This part holds the blade motor of a robotic mower, keeps water off it, and slides 15 mm up and down from its middle setting. Heights z are above the ground at that setting, in mm; the datum is the spindle's axis.

- Motor: diameter 52, face down at z 69.5, spigot 25 × 2, four M4 holes on a 38 circle, 45 × 1.5 O-ring under its face.
- Chassis: well of diameter 84.6; a wiper touches the part at z 93.
- Two fixed 6 mm pins at x ±57. Sliding parts may use z 131 to 163. Bushes are 8 × 6; the pins' spacing varies slightly.
- Lifting bridge: lies at z 146, spigot 78.5, screws at x ±48, y ±17.
- Blade shield: against z 66.5, four 3.9 mm screws at radius 33, on the diagonals.

It is lifted with 36 N and resists 0.62 N m, the motor's torque as it starts to brake the blades (0.3 N m at most when it drives them). Wet grass below. 20,000 a year.

Keeping water out suggests a cup that is open at the top, with the holes in its floor covered by the motor: a 3 mm floor and a 2.6 mm wall up to z 146. The O-ring lies in a groove outside the motor's screws, so water can't creep in along them.

The outside is 84 mm at the top and tapers by 0.55°. That lets it leave the mould, yet keeps it nearly parallel for the wiper. I use injection-moulded PP-GF30, which holds its size in the wet.

One pin does the guiding. Its sleeve runs from z 132 to 162 with a bush in each end, 24 mm apart between their middles. The sleeve on the other pin has a slot pointing at the first, with 0.5 mm extra each way. It stops the cup from turning but can't jam if the pins' spacing varies. The motor's 0.62 N m in braking makes only 0.62 / 0.114 = 5.4 N at the pins.

Four bosses on the floor take the shield's screws in blind holes, so no water enters there.

CAD program (FreeCAD, mm):

```python
"""Motor cup."""

import math
import FreeCAD as App
import Part
from FreeCAD import Vector

SIDES = (1, -1)  # left, right
MEDIUM = 3.0
BIG_PILOT = 3.2
BIG_BOSS = 9.0
SMALL_PILOT = 2.3
SMALL_BOSS = 6.6
CUP_D = 84
CUP_Z = 66.5
CUP_TOP = 146
MOTOR_PCD = 38
SHIELD_SCREW_R = 33
GUIDE_X = 57
GUIDE_D = 6
SLEEVE_Z, SLEEVE_TOP, SLEEVE_D, BUSH = 132, 162, 13, (8, 6)  # a plain bush in each end of the left sleeve: outside, length
MOTOR_RING = (45, 1.5)
BRIDGE_SCREWS = [(s * 48, k * 17) for s in SIDES for k in SIDES]


def slope(degrees):
    return math.tan(math.radians(degrees))


def round_about(radius, count, start=0.0):
    return [(radius * math.cos(a), radius * math.sin(a)) for a in (math.radians(start + 360 * k / count) for k in range(count))]


def plan(half):
    """A whole outline in x, y from its left half."""
    return half + [(-w, f) for w, f in reversed(half)]


def contour(points, z, inset, radius):
    """A closed outline at height z, moved inward by inset, with round corners."""
    points = [Vector(x, y, z) for x, y in points]
    corners = []
    for a, p, b in zip(points[-1:] + points, points, points[1:] + points[:1]):
        u, v = (p - a).normalize(), (b - p).normalize()
        corner, turn = p + Vector(0, 0, 1).cross(u + v) * (inset / (1 + u.dot(v))), u.getAngle(v)
        back = max(radius - inset, 0.5) * math.tan(turn / 2)
        start, end = corner - u * back, corner + v * back
        c = math.cos(turn / 2)
        middle = ((start + end) * 0.5 + corner * c) * (1 / (1 + c))
        corners.append((start, middle, end))
    edges = []
    for (start, middle, end), (following, _, _) in zip(corners, corners[1:] + corners[:1]):
        edges += [Part.Arc(start, middle, end).toShape(), Part.LineSegment(end, following).toShape()]
    return Part.Wire(edges)


def turned(profile, at=(0, 0)):
    """A profile of (radius, height) turned about an axis along z."""
    outline = Part.makePolygon([Vector(r, 0, z) for r, z in profile + profile[:1]])
    return Part.Face(outline).revolve(Vector(0, 0, 0), Vector(0, 0, 1), 360).translated(Vector(*at, 0))


def peg(d, start, end, at=(0, 0), draft=0.0):
    """A round boss, pin or hole along z: d at its start, narrower by its draft toward its end (wider, if that is negative)."""
    return turned([(0, start), (d / 2, start), (d / 2 - abs(end - start) * slope(draft), end), (0, end)], at)


def pilot(d, mouth, end, at):
    """A cored hole for a thread-forming screw: d across at a third of its depth, with draft."""
    return peg(d + 2 / 3 * abs(end - mouth) * slope(0.7), mouth, end, at, 0.7)


def slotted_guide():
    """The second sleeve's hole is a slot in line with the first, so that the pins' distance may stray."""
    r = GUIDE_D / 2 + 0.12
    outline = plan([(r + 0.5, -r), (r + 0.5, r)])
    rows = ((SLEEVE_Z - 1, 0.7), (SLEEVE_Z + 0.5, 0.12), (CUP_TOP - 2.9, 0), (CUP_TOP + 1, 0))
    return Part.makeLoft([contour(outline, z, -more, r - 0.2) for z, more in rows], True, True).translated(Vector(-GUIDE_X, 0, 0))


(bore, cord), floor = MOTOR_RING, CUP_Z + MEDIUM
r, foot = CUP_D / 2, CUP_D / 2 - (CUP_TOP - CUP_Z) * slope(0.55)
shield, seat = round_about(SHIELD_SCREW_R, 4, 45), BUSH[0] / 2 - 0.03

cup = turned([(0, CUP_Z), (foot - 0.8, CUP_Z), (foot, CUP_Z + 0.8), (r, CUP_TOP), (0, CUP_TOP)])
outline = plan([(53, -23), (GUIDE_X + 8, -5), (GUIDE_X + 8, 5), (53, 23)])
flange = Part.makeLoft([contour(outline, CUP_TOP, 0, 3), contour(outline, CUP_TOP - MEDIUM, MEDIUM * slope(1), 3)], True, True)
cup = cup.fuse(flange).removeSplitter()
sleeves = [peg(SLEEVE_D, CUP_TOP, end, (s * GUIDE_X, 0), 0.6) for s, end in ((1, SLEEVE_TOP), (1, SLEEVE_Z), (-1, SLEEVE_Z))]
bosses = [peg(SMALL_BOSS, CUP_TOP - 1, CUP_TOP - 10, p, 1) for p in BRIDGE_SCREWS]
cup = cup.fuse(sleeves + bosses).removeSplitter()
cup = cup.cut(turned([(0, floor), (foot - 2.6, floor), (r - 2.6, CUP_TOP - 0.5), (r - 1.4, CUP_TOP + 1), (0, CUP_TOP + 1)]))
cup = cup.fuse([peg(BIG_BOSS - 0.4, CUP_Z + 1, CUP_Z + 17, p, 1) for p in shield]).removeSplitter()

holes = [peg(25.2, CUP_Z - 1, CUP_Z + 4)]
holes += [peg(4.5, CUP_Z - 1, CUP_Z + 4, p) for p in round_about(MOTOR_PCD / 2, 4)]
holes += [pilot(BIG_PILOT, CUP_Z - 1, CUP_Z + 14.5, p) for p in shield]
holes += [turned([(0, end - s), (seat + 0.9, end - s), (seat, end + s * 0.5), (seat, end + s * BUSH[1]), (GUIDE_D / 2 + 0.4, end + s * BUSH[1]), (GUIDE_D / 2 + 0.3, CUP_TOP), (0, CUP_TOP)], (GUIDE_X, 0))
          for s, end in zip(SIDES, (SLEEVE_Z, SLEEVE_TOP))]
holes.append(slotted_guide())
holes.append(peg(bore + 2 * cord + 1.3, floor - 0.77 * cord, floor + 1).cut(peg(bore - 0.1, CUP_Z, floor + 1)))  # the O ring's groove, outside the motor's screws
holes += [pilot(SMALL_PILOT, CUP_TOP + 1, CUP_TOP - 11, p) for p in BRIDGE_SCREWS]

result = cup.cut(holes).removeSplitter()
Part.show(result)
```
